Design the rear leg of a wheeled press bench; one part must serve left and right. Heights are from its foot.

A slotted top rail, 40 mm square, lies across it with its underside at 756 mm. A side rail meets its front face with its axis at 20 mm, and a cross rail meets its inner face at 95 mm. Both are 40 mm square and end in an M8 button-head screw with a 5 mm socket. Under the foot is a 10 mm castor plate, held by an M8 × 20 screw on the leg's axis.

The outer face carries either an air unit, with M6 screws at 635 and 685 mm, or a switch box and cord clip, with M5 screws at 320, 612 and 728 mm. The castor's swivel axis stands 40 mm inboard and 50 mm forward; its wheel trails 22 mm from that axis, to any side, and may carry 590 N. Its plate is also screwed to the side rail. Four legs a year.

Two different sets of fittings on the outer face call for slots, not drilled holes. The leg is therefore 756 mm of 40 mm slotted 6063-T6 profile, sawn and then drilled in a jig.

Two 7 mm key holes go right through on the centre lines, so the same leg fits either side. One runs front to back at 20 mm for the side rail's screw, the other left to right at 95 mm for the cross rail's.

The top is tapped M8, 18 mm deep, for a screw that hooks into the top rail. The foot is tapped only 13 mm deep. The castor plate's screw enters 10 mm, and the thread ends 3.5 mm short of the lower key hole.

The side rail steadies the castor plate lengthwise. The inboard offset bends the leg, most of all with the wheel turned inboard: 590 N × (40 + 22) mm = 36.6 N m. On the 45,000 mm⁴ of the profile's corners that is about 16 MPa.

The part in CadQuery (millimetres):

```python
"""Rear leg."""

import math
import cadquery as cq

TAP_DRILL = {3: 2.5, 4: 3.3, 5: 4.2, 6: 5, 8: 6.8, 10: 8.5, 12: 10.5}
TOP = 900  # the working surface
PLATE_T, STRIP_T, PROFILE = 12, 12, 40
HALF = PROFILE / 2
STRIP_TOP = TOP - PLATE_T
FRAME_TOP = STRIP_TOP - STRIP_T
REAR_RAIL_Z = 175
CASTOR_H, CASTOR_PLATE_T = 70, 10
LEG_FOOT = CASTOR_H + CASTOR_PLATE_T
SLOT_W, SLOT_LIP, SLOT_DEEP, SLOT_ROOM, SLOT_RIB = 8.2, 4.5, 12.2, 21, 1.5
PROFILE_WALL, PROFILE_R, PROFILE_HUB, PROFILE_CORE, KEY_HOLE = 1.5, 4, 4.4, TAP_DRILL[8], 7
END_TAP, FOOT_TAP = 18, 13
LEG_L = FRAME_TOP - PROFILE - LEG_FOOT


def slot_outline():
    """The slot on the +y side; the corner chambers and the webs between the slots keep the profile light."""
    room, floor = SLOT_ROOM / 2, HALF - SLOT_DEEP
    lip, web = SLOT_W / 2 + 2.6, SLOT_RIB / math.sqrt(2)
    half = [(SLOT_W / 2, HALF + 1), (SLOT_W / 2, HALF - SLOT_LIP), (lip, HALF - SLOT_LIP), (lip, HALF - PROFILE_WALL),
            (room, HALF - PROFILE_WALL), (room, room + web), (PROFILE_HUB, PROFILE_HUB + web), (SLOT_W / 4, floor)]
    return [(-x, y) for x, y in half] + half[::-1]


def profile(length):
    inner, outer = SLOT_ROOM / 2 + PROFILE_WALL, HALF - PROFILE_WALL
    body = cq.Workplane("XY").rect(PROFILE, PROFILE).extrude(length).edges("|Z").fillet(PROFILE_R)
    body = body.cut(cq.Workplane("XY").circle(PROFILE_CORE / 2).extrude(length))
    slot = cq.Workplane("XY").polyline(slot_outline()).close().extrude(length)
    for i in range(4):
        body = body.cut(slot.rotate((0, 0, 0), (0, 0, 1), 90 * i))
    chambers = (
        cq.Workplane("XY")
        .rarray(inner + outer, inner + outer, 2, 2)
        .rect(outer - inner, outer - inner)
        .extrude(length)
        .edges("|Z")
        .fillet(PROFILE_R - PROFILE_WALL)
    )
    return body.cut(chambers)


# A length of profile along z, tapped M8 for its end screws, with key holes to reach those of its neighbours.
key_x = cq.Workplane("YZ", origin=(0, 0, REAR_RAIL_Z - LEG_FOOT)).circle(KEY_HOLE / 2).extrude(HALF + 1, both=True)
key_y = cq.Workplane("XZ", origin=(0, 0, HALF)).circle(KEY_HOLE / 2).extrude(HALF + 1, both=True)
foot_tap = cq.Workplane("XY").circle(8 / 2).extrude(FOOT_TAP)
end_tap = cq.Workplane("XY", origin=(0, 0, LEG_L)).circle(8 / 2).extrude(-END_TAP)

result = profile(LEG_L).cut(key_x).cut(key_y).cut(foot_tap).cut(end_tap)
```
